A humanoid robot needs the front part of its head cover. It is a single piece, for indoor use, and carries no load beyond its own weight and careful handling. A separate rear part closes the head behind it.

The head stands on a flat round plate, 156 mm in diameter. Take the plate's top and centre as datum. M4 screws can come up through it at 48 mm to each side and 48 mm forward.

Inside, a camera turns about an upright axis 8 mm in front of the centre. It stays within 50 mm of that axis and under 131 mm in height. Its lens sits 98 mm up, and it must see at least 45° to each side, 30° down and 10° up, with no glare from inside. The cover should read as a simple round head with ears, and must come off without touching the camera.

A single double-curved cover is best printed in PA12 powder, with no mould and no supports. The wall is 2 mm. It is painted blue outside and black inside, so the camera sees no glare.

The head is a ball of 112 mm radius, centred 81 mm above the plate. There its cut edge is 77 mm in radius, just inside the plate's rim. The ears are drums 64 mm across with rounded edges. The seam to the rear part lies 36 mm behind the centre, so that both ears stay whole on this piece.

The window is 160 mm wide and runs from 27 to 125 mm above the plate. From the camera's axis it opens 49° to each side, 38° down and 16° up. A thin brow bead runs above it.

Two lugs inside the lower edge take heat-set M4 inserts over the plate's holes, so no screw shows from outside. The holes for the inserts are 5.6 mm wide, to suit common M4 inserts of 8 mm length; holes of 5 mm would be 0.6 mm too narrow for them. The lugs, 12 mm wide, leave 3.2 mm on either side.

The model, in build123d:

```python
"""Face shell."""

import math
from functools import cache
from build123d import *

BLOCK_Z = 46
BLOCK_H = 22
HEAD_PLATE_T = 3
HEAD_PLATE_Z = BLOCK_Z + BLOCK_H
HEAD_FLOOR = HEAD_PLATE_Z + HEAD_PLATE_T
HEAD_R, HEAD_Z, EAR_D, EAR_X, WINDOW, BROW = 112, 152, 64, 123, (160, 98, 196), 1.8
HEAD_HOLES = [(x, y) for x in (-48, 48) for y in (-48, 48)]
SKIN_FIT, FINEST = 0.03, 1e-7  # how closely a printed skin is defined; the tolerance that a solid has otherwise, and can't fall under
WALL = 2
SEAM = 0.6
X, Y, Z = Vector(1, 0, 0), Vector(0, 1, 0), Vector(0, 0, 1)
UP, DOWN = (Align.CENTER, Align.CENTER, Align.MIN), (Align.CENTER, Align.CENTER, Align.MAX)
MIDDLE = [(0, 0)]


def facing(origin, way, across=None):
    """The plane of a face that looks along way."""
    return Plane(origin, x_dir=across or (Y if abs(way.X) > 0.5 else X), z_dir=way)


def level(z):
    return Plane.XY.offset(z)


def bore(plane, spots, d, depth, lead=0):
    with Locations(plane), Locations(*spots):
        Cylinder(d / 2, depth, align=DOWN, mode=Mode.SUBTRACT)
        if lead:
            Cone(d / 2, d / 2 + lead, lead, align=DOWN, mode=Mode.SUBTRACT)


def boss(plane, spots, d, height):
    with Locations(plane), Locations(*spots):
        Cylinder(d / 2, height, align=UP)


def rounded_square(plane, width, height, corner):
    with BuildSketch(plane) as sketch:
        RectangleRounded(width, height, corner)
    return sketch.sketch


INSERT = (5.6, 8)  # M4 heat-set insert: the width of its hole, and its length


def free_form(part):
    """The same solid with a tolerance of SKIN_FIT, which keeps its mesh light: a tolerance grows with a solid's scale, but doesn't shrink with it."""
    return part.scale(FINEST / SKIN_FIT).scale(SKIN_FIT / FINEST)


@cache
def head_shell():
    """Front and rear part in one. The origin is on the plate's centre line, 71 mm below the plate's top; +z is up, and the face looks toward -y."""
    centre = Pos(0, 0, HEAD_Z) * Rot(0, 0, 90)
    with BuildPart() as room:
        add(centre * Sphere(HEAD_R - WALL, mode=Mode.PRIVATE))
        boss(facing((WALL - EAR_X, 0, HEAD_Z), X), MIDDLE, EAR_D - 12, 2 * (EAR_X - WALL))
        with Locations(*[Pos(x, y, HEAD_FLOOR) * Rot(0, 0, math.degrees(math.atan2(y, x))) * Pos(14, 0, 0) for x, y in HEAD_HOLES]):
            Box(40, 12, 22, mode=Mode.SUBTRACT)  # lugs
    with BuildPart() as shell:
        boss(facing((-EAR_X, 0, HEAD_Z), X), MIDDLE, EAR_D, 2 * EAR_X)
        fillet(shell.edges().filter_by(GeomType.CIRCLE), 7)
        add(centre * Sphere(HEAD_R, mode=Mode.PRIVATE))
        brow = WINDOW[2] + BROW + 0.5
        with Locations(Pos(0, 0, brow) * Rot(0, 0, 90)):
            Torus(math.sqrt((HEAD_R - 0.5) ** 2 - (brow - HEAD_Z) ** 2), BROW)
        add(room.part, mode=Mode.SUBTRACT)
        split(bisect_by=level(HEAD_FLOOR), keep=Keep.TOP)
        extrude(rounded_square(facing((0, -30, sum(WINDOW[1:]) / 2), -Y), WINDOW[0], WINDOW[2] - WINDOW[1], 3), HEAD_R, mode=Mode.SUBTRACT)
        bore(facing((0, 0, HEAD_FLOOR), -Z), HEAD_HOLES, INSERT[0], INSERT[1] + 1.5)
    return shell.part


shell = head_shell()
plane = facing((0, EAR_D / 2 + 4, 0), -Y)

with BuildPart() as half:
    add(shell)
    split(bisect_by=plane.offset(SEAM / 2), keep=Keep.TOP)

result = free_form(max(half.solids(), key=lambda solid: solid.volume))
```
